Pilot air of 4.1 to 5.5 bar lifts this piston 1.6 mm to open a valve, and a spring of 99 N shut and 123 N open returns it; friction and the diaphragm take up to 35 N more. With z 0 at the housing's foot and the valve shut, the cylinder is 24 in diameter up to a stop shoulder at 20.8, open inside 16.6; air enters by a 2 mm hole at 10.2, a 1.2 vent lies at 20.3, and a fixed guide with a 5.8 bore and a stem seal has its top at 5.3. The spring, 15.8 outside and 11.8 inside, stands from 9 to a roof at 23.5; below, a poppet takes the push at -3.7 and the pull through an M3 stud reaching up to 3.7, and a clear dome, whose bore narrows from 3.8 at that roof to 3.5 at its top at 32.8, must show the position. Yearly need: 2,000.

At 4.1 bar the area between bore and stem, 427 mm², gives 175 N against the 158 N needed. That fixes a full-bore piston on a slim 5.7 stem.

It is turned from PVDF rod, with stem, head and groove in one chucking. The spring's cup is milled, because the hub and the 3 mm indicator stand inside it. The stem itself carries the spring's push to the poppet.

The 22 skirt leaves 1 mm all round for incoming air. The seal sits high, at 16.4, above the inlet hole, and its groove stays just below the vent at full lift. A 19.5 x 2.5 ring on a 19.7 root is squeezed 14%. That root leaves 1.55 of wall over the cup. The rim meets the shoulder after 1.6 mm. The head stays 1.5 above the guide when shut, so that creep in the poppet cannot hold the valve open.

The part in build123d (millimetres):

```python
"""Piston. Its own stem carries the spring's load down to the poppet, so that little PTFE can creep under it."""

from build123d import *

PLAY = 0.1  # between the head and the cylinder, on each side
LEAD = 0.3  # lead-in chamfers
BODY_H = 24.5
SEAT_Z = 13
SHOULDER_Z = 7.8
STUD_D = 3
STUD_L = 12
STUD_Z = 3.2
TAP_DRILL, RUN_OUT = 2.5, 0.8  # the tap goes so far past the stud, and the drill past the tap
CYLINDER_D = 24
CUP_D = 16.6
PISTON_SEAL_Z = 16.4
PISTON_TOP = 19.2
INDICATOR_D = 3
INDICATOR_TOP = 30.3
PISTON_Z, CUP_Z, CUP_R, SKIRT_D, SKIRT_TOP, HUB_D, HUB_TOP = 6.8, 9, 0.5, 22, 13.2, 8, 21.2
STEM_D = 5.7
STEM_END = 5.3
PISTON_ROOT = 19.7
PISTON_GROOVE = 3.2
STEM_FOOT = SEAT_Z + SHOULDER_Z - BODY_H
STEM_TAP = STUD_Z + STUD_L - SHOULDER_Z + RUN_OUT


def half_section(*points):
    """What is revolved about z: points are (diameter, z) or (diameter, z, corner radius)."""
    with BuildSketch(Plane.XZ) as half:
        Polygon(*[(p[0] / 2, p[1]) for p in points], align=None)
        for d, z, radius in (p for p in points if len(p) == 3):
            fillet(half.vertices().sort_by_distance((d / 2, z, 0))[0], radius)
    return half.sketch


def groove(d, root, z, width):
    return [(d, z - width / 2), (root, z - width / 2), (root, z + width / 2), (d, z + width / 2)]


def piston_side():
    """From the stem's end, with its lead-in for the seal, to the foot of the head."""
    return [(STEM_END, STEM_FOOT), (STEM_D, STEM_FOOT + 2 * LEAD), (STEM_D, PISTON_Z, CUP_R), (SKIRT_D - 2 * LEAD, PISTON_Z),
            (SKIRT_D, PISTON_Z + LEAD), (SKIRT_D, SKIRT_TOP), (CYLINDER_D - 2 * PLAY, SKIRT_TOP + LEAD)]


def piston_crown():
    """The hub and the indicator."""
    return [(HUB_D, PISTON_TOP), (HUB_D, HUB_TOP, CUP_R), (INDICATOR_D, HUB_TOP, LEAD), (INDICATOR_D, INDICATOR_TOP, 0.8),
            (0, INDICATOR_TOP)]


head = CYLINDER_D - 2 * PLAY
with BuildPart() as piston:
    revolve(half_section((0, STEM_FOOT), *piston_side(), *groove(head, PISTON_ROOT, PISTON_SEAL_Z, PISTON_GROOVE),
                         (head, PISTON_TOP), (CUP_D, PISTON_TOP), (CUP_D, CUP_Z, CUP_R), (HUB_D, CUP_Z, CUP_R),
                         *piston_crown()))
    with Locations(Plane((0, 0, STEM_FOOT), z_dir=(0, 0, -1))):
        CounterBoreHole(TAP_DRILL / 2, STUD_D / 2, STEM_TAP, STEM_TAP + RUN_OUT)

result = piston.part
```
